- Port bottom skin of a 5.4 m planing workboat. X runs aft from the bow tip, Z up from the keel line, in mm.
- Inner edge: against the side of an 8 mm keel bar on the centreline. The skin's inner face follows a fair line with corners at X/Z 262/688, 770/269, 1292/45 and 1590/6, then level to about X 4172.
- Outer edge: under the chine flat, along 440/622, 1100/444, 2000/292, 3300/225 and on at about 220.
- Aft edge: from the keel up to 4225/125, then along the sponson's sole towards 4730/240.
- Deadrise aft 18°.
- Frames every 435 from X 1611 aft; stringers 400 and 620 from the centreline.
- Slamming pressure 17 kPa. Sea water outside.
- No fitting passes through this side.
- 25 a year.

The skin must follow a curved stem and still come from flat sheet, so I let it curve in one direction only. All its straight lines run parallel: for each 1 outboard they go 0.95 aft and 0.325 up, which is the 18° deadrise. The stem's profile then rolls into the plate without stretching it, and aft of the curve it is flat.

The material is 5052-H32, which welds well and stands sea water. The largest panel between keel, stringer and frames is 416 x 435. At 4 mm it sees about 0.31 x 0.017 x 416² / 4² = 57 MPa, against roughly 90 MPa beside a weld. At 3 mm it would be 101 MPa.

The blank is laser-cut with square edges and then rolled. It starts 0.03 off the keel bar's side and ends just under the chine flat, where the welds close it. With no fittings on this side, it has no holes.

The model, in CadQuery:

```python
"""Port bottom."""

import math
import cadquery as cq

SEAM = 0.15
TIGHT = 0.03


def steps(first, last, count):
    return [first + (last - first) * k / count for k in range(count + 1)]


STEM = [(35, 955), (262, 688), (512, 491), (770, 269), (1026, 123), (1292, 45), (1590, 6), (4400, 6)]
DEADRISE = 18
BOTTOM_RULING = cq.Vector(0.95, -1, math.tan(math.radians(DEADRISE))).normalized()
CHINE = [(130, 752), (440, 622), (760, 526), (1100, 444), (1500, 364), (2000, 292), (2600, 254), (3300, 225), (4900, 218)]
HEEL, STEP, SPONSON_FOOT, SPONSON_HEAD = (4170, 0), (4225, 125), (4730, 240), (4782, 476)
KEEL_T = 8
BOTTOM_T = 4


def rounded_path(points, flat=8):
    """Straights and arcs through corner points, as edges. A corner is rounded as far as its neighbours allow."""
    edges, here = [], points[0]
    for a, b, c in zip(points, points[1:], points[2:]):
        into, out = (b - a).normalized(), (c - b).normalized()
        reach = (min((b - a).Length, (c - b).Length) - flat) / 2
        start, end = b - into * reach, b + out * reach
        edges += [cq.Edge.makeLine(here, start), cq.Edge.makeTangentArc(start, into, end)]
        here = end
    return edges + [cq.Edge.makeLine(here, points[-1])]


CHINE_PATH = rounded_path([cq.Vector(x, 0, z) for x, z in CHINE])


def chine_z(x, gap):
    """Height of the line that runs a gap below the chine."""
    edge = next((e for e in CHINE_PATH if x <= e.endPoint().x), CHINE_PATH[-1])
    if edge.geomType() == "CIRCLE":
        center = edge.arcCenter()
        return center.z - math.sqrt((edge.radius() + gap) ** 2 - (x - center.x) ** 2)
    start = edge.startPoint()
    heading = (edge.endPoint() - start).normalized()
    return start.z + ((x - start.x) * heading.z - gap) / heading.x


def side_view():
    return cq.Workplane("XZ", origin=(0, -KEEL_T / 2 - TIGHT, 0))


depth = 1200 - KEEL_T / 2 - TIGHT
chine_line = [(x, chine_z(x, SEAM / 3)) for x in steps(40, 4840, 80)]

stern_limit = (
    side_view()
    .polyline([(0, -20), (HEEL[0] - 9, -20), STEP, SPONSON_FOOT, SPONSON_HEAD, (SPONSON_HEAD[0], 1000), (0, 1000)])
    .close()
    .extrude(depth)
)
limit = (
    side_view()
    .moveTo(4840, -30)
    .lineTo(40, -30)
    .lineTo(*chine_line[0])
    .spline(chine_line[1:], includeCurrent=True)
    .close()
    .extrude(depth)
    .intersect(stern_limit)
    .val()
)

# A long body with the rolled bottom, its sides parallel to the rulings, and a flat lid
stem = [cq.Vector(x, 0, z) for x, z in STEM]
corners = [p - BOTTOM_RULING * (BOTTOM_RULING.dot(p) + 6000) for p in stem]
lid = cq.Edge.makeLine(corners[-1], corners[0])
profile = cq.Wire.assembleEdges(rounded_path(corners) + [lid])
body = cq.Solid.extrudeLinear(cq.Face.makeFromWires(profile), BOTTOM_RULING * 12000)

# The inner face of the plate is the body's rolled side, without the lid and the ends
lid_center = (corners[0] + corners[-1]) * 0.5 + BOTTOM_RULING * 6000
rolled = [
    face
    for face in body.Faces()
    if abs(face.Center().dot(BOTTOM_RULING)) < 1 and (face.Center() - lid_center).Length > 1
]
inner = cq.Shell.makeShell([kept for face in rolled for kept in face.intersect(limit).Faces()])

# The plate lies under that face, with square-cut edges
way = 1 if inner.Faces()[0].normalAt().z < 0 else -1
plate = cq.Face.thicken(inner, way * BOTTOM_T)

result = cq.Workplane(obj=plate)
```
